Ten needle bars stand on an arc in the turning head of an embroidery machine. This part guides their upper ends. Angles are from the front of the turret's axis, heights from the part's underside.

- Bars at radius 36 mm, every 14° from -63° to 63°, in pressed bushes 7 mm outside and 14 mm long.
- Beside each bar, at radius 42.5 mm, a 2 mm steel pin slides up and down and stops the bar from turning.
- A return spring, 6.8 mm outside, stands on top round each bar.
- Below: two posts with M4 threads, 51 mm to each side and 11 mm forward.
- Above, at 14 mm: two 8 mm posts with M4 threads, radius 51 mm, at ±28°.
- A curved sheet of inside radius 56 mm is screwed on at -42°, 0° and 42°, 7 mm up.
- Other parts move within 20 mm of the axis and behind ±90°.
- Side load about 2 N a bar, 20 strokes a second; 200 a year.

Ten bores must be parallel and true to one another, so they are all made in one clamping, in a part milled from a block. The cross holes follow in a jig. Loads are small and it turns with the head, which favours aluminium. It is left bare, and the steel pins slide in plain 2.1 mm holes, whose wear is to be tested.

The height of 14 mm matches the bushes and the distance between the posts. The arc runs from radius 31 to 56 mm. Inside, that leaves 1.5 mm of wall behind each 7 mm bore, and the springs stand on the ends of the bushes; outside, it fits the curved sheet, which is held by three radial M3 threads. Neighbouring bores are 8.8 mm apart, so 1.8 mm stays between them. Beside the first and last bores, an end at ±70° would leave only 0.9 mm, which a pressed bush can bulge. So the arc from radius 31 mm runs on to ±71°, which gives 1.5 mm there too.

The lower posts stand at about 78°, beyond the last bar. Only the outer band, from radius 44 mm, reaches on to 84° to take them, with 4.2 mm fillets that a cutter can make.

The part in FreeCAD (millimetres):

```python
"""Bar guide."""

import FreeCAD as App
import Part
from FreeCAD import Vector
from math import cos, hypot, radians, sin

UP = Vector(0, 0, 1)
SIDES = (-1, 1)
CLEAR = {2.5: 2.9, 3: 3.4, 4: 4.5, 5: 5.5, 6: 6.6, 8: 9}
TURRET_Y = 36
NEEDLES = 10
STEP = 14
DOG_PIN = 6.5
BAR_BUSH = (5, 7, 14)
GUIDE = (952, 966)
TURRET_POST = (51, -11)
CARRIER_R = 59
CARRIER_T = 3
CARRIER_POST_R = 51


def polar(r, angle, z=0):
    """A place on the turret: the angle runs from its front toward +x."""
    return Vector(r * sin(radians(angle)), -r * cos(radians(angle)), z)


NEEDLE_ANGLES = [(k - (NEEDLES - 1) / 2) * STEP for k in range(NEEDLES)]


def both(half):
    return -half, half


def arc(r, start, end):
    """An arc about the turret's axis."""
    return Part.Arc(*(polar(r, a) for a in (start, (start + end) / 2, end))).toShape()


def radial(angle, start, end):
    """A line along a radius of the turret."""
    return Part.makeLine(polar(start, angle), polar(end, angle))


def holes(points, way, d, depth):
    return [Part.makeCylinder(d / 2, depth, point, way) for point in points]


TURRET_POSTS = [Vector(side * TURRET_POST[0], TURRET_POST[1], 0) for side in SIDES]
CARRIER_POSTS = [polar(CARRIER_POST_R, a) for a in both(2 * STEP)]  # each between two bars
BAR_SPOTS = [polar(TURRET_Y, a) for a in NEEDLE_ANGLES]
CARRIER_SCREWS = (-42, 0, 42)

high = GUIDE[1] - GUIDE[0]
outer = CARRIER_R - CARRIER_T
profile = Part.Wire([
    arc(outer, -84, 84),
    radial(84, outer, 44),
    arc(44, 84, 71),
    radial(71, 44, 31),
    arc(31, 71, -71),  # leaves 1.5 of wall beside the end bores
    radial(-71, 31, 44),
    arc(44, -71, -84),
    radial(-84, 44, outer),
])
guide = Part.Face(profile).extrude(UP * high)

corners = [
    e for e in guide.Edges
    if abs(e.CenterOfMass.z - high / 2) < 0.01
    and abs(hypot(e.CenterOfMass.x, e.CenterOfMass.y) - 44) < 0.01
    and e.CenterOfMass.y < -10
]
guide = guide.makeFillet(4.2, corners)

cuts = holes(BAR_SPOTS, UP, BAR_BUSH[1], high)
cuts += holes([polar(TURRET_Y + DOG_PIN, a) for a in NEEDLE_ANGLES], UP, 2.1, high)
cuts += holes(TURRET_POSTS + CARRIER_POSTS, UP, CLEAR[4], high)
for a in CARRIER_SCREWS:
    # 8 deep, started 1 outside the curved face
    cuts += holes([polar(outer + 1, a, high / 2)], polar(-1, a), 3, 8 + 1)

result = guide.cut(cuts)
Part.show(result)
```
